Design the post that carries the handlebar of a stretching machine.

- Datum: the axis of the front cross tube, 57 mm in diameter, on which the post stands and is welded. The post leans 10 degrees toward the user; heights below run along it.
- At 336 mm a 70 x 40 box tube, rising at 45 degrees from the user's side, is welded on.
- At 577 mm a 25 mm heel bar passes through from side to side and is welded.
- At 839 and 872 mm the handlebar's M8 bolts cross in steel liners of 14 mm diameter, welded in flush. The mount is a U, 71 mm wide inside, whose top plate slopes 30 degrees down toward the user.
- At 856 mm a sign hangs on the user's side from two M5 rivet nuts (7 mm holes, 11.5 mm deep), 40 mm apart.
- Load: 500 N pulling level toward the user, 811 mm above the datum, measured plumb.
- Indoors, wiped daily. 2,000 a year.

The mount's 71 mm opening suits a 70 mm wide tube with room for paint, and 70 x 40 x 2 box tube is the section that already arrives from below. In S235 it is strong enough: just above the sloping tube's seam the pull gives 500 N × 473 mm / 5.36 cm³ = 44 MPa.

It is sawn 899 mm long on its axis. The foot is notched to a 28.5 mm radius and sits astride the cross tube. The top is cut at 20 degrees, parallel to the mount's sloping plate.

The heel bar's 25.4 mm holes lie at mid-depth, where bending takes least from the walls. The liners' holes are 14.4 mm, countersunk to 17 mm so that their welds can be dressed flush under the mount. The two 7 mm holes for the sign sit between the liners in height, clear of both. These holes are plugged during powder coating.

The part in FreeCAD (millimetres):

```python
"""Upright."""

from math import radians, tan

import FreeCAD as App
import Part
from FreeCAD import Vector

STAB_D = 57
INSERT_D = 7
TUBE_W, TUBE_R = 70, 8
TUBE_H = 40
TUBE_WALL = 2
LEAN, UPRIGHT_L = 10, 899
CROSS_UP = 577
CROSS_HOLE = 25.4
LINER_SEAT = 14.4
LINER_CHAMFER = 17
LOOP_TILT = 30
MOUNT_BOLTS = (27, 60)  # below the top of the upright
PLACARD_DOWN = 24
PLACARD_PITCH = 40
PLACARD_SCREW = 19
UPRIGHT_MITRE = LEAN - LOOP_TILT
SIDES = (-1, 1)  # left, right


def rounded_bar(width, height, radius, length):
    """A solid bar along y with rounded long edges."""
    bar = Part.makeBox(width, length, height, Vector(-width / 2, -TUBE_W, -height / 2))
    long_edges = [e for e in bar.Edges if abs(e.tangentAt(e.FirstParameter).y) > 0.5]
    return bar.makeFillet(radius, long_edges)


def tube(length, start=0, end=0):
    """A length of stock along y, its ends mitred about x."""
    stock_l = length + 2 * TUBE_W
    outside = rounded_bar(TUBE_W, TUBE_H, TUBE_R, stock_l)
    inside = rounded_bar(
        TUBE_W - 2 * TUBE_WALL, TUBE_H - 2 * TUBE_WALL, TUBE_R - TUBE_WALL, stock_l
    )
    low, high = TUBE_H * tan(radians(start)), TUBE_H * tan(radians(end))
    outline = Part.makePolygon([
        Vector(-TUBE_W, -low, -TUBE_H),
        Vector(-TUBE_W, length - high, -TUBE_H),
        Vector(-TUBE_W, length + high, TUBE_H),
        Vector(-TUBE_W, low, TUBE_H),
        Vector(-TUBE_W, -low, -TUBE_H),
    ])
    mitred = Part.Face(outline).extrude(Vector(2 * TUBE_W, 0, 0))
    return outside.cut(inside).common(mitred)


bores = [
    Part.makeCylinder(d / 2, 2 * TUBE_W, Vector(-TUBE_W, y, 0), Vector(1, 0, 0))
    for d, y in ((STAB_D, 0), (CROSS_HOLE, CROSS_UP))
]
result = tube(UPRIGHT_L, end=UPRIGHT_MITRE).cut(bores)

for side in SIDES:
    inward = Vector(-side, 0, 0)
    for down in MOUNT_BOLTS:
        centre = Vector(side * TUBE_W / 2, UPRIGHT_L - down, 0)
        seat = Part.makeCylinder(LINER_SEAT / 2, 2 * TUBE_WALL, centre, inward)
        # takes the liners' welds
        chamfer = Part.makeCone(LINER_CHAMFER / 2, 0, LINER_CHAMFER / 2, centre, inward)
        result = result.cut(seat).cut(chamfer)

for side in SIDES:
    centre = Vector(
        side * PLACARD_PITCH / 2, UPRIGHT_L - PLACARD_DOWN - PLACARD_SCREW, TUBE_H / 2
    )
    result = result.cut(
        Part.makeCylinder(INSERT_D / 2, 2 * TUBE_WALL, centre, Vector(0, 0, -1))
    )

result = result.removeSplitter()
Part.show(result)
```
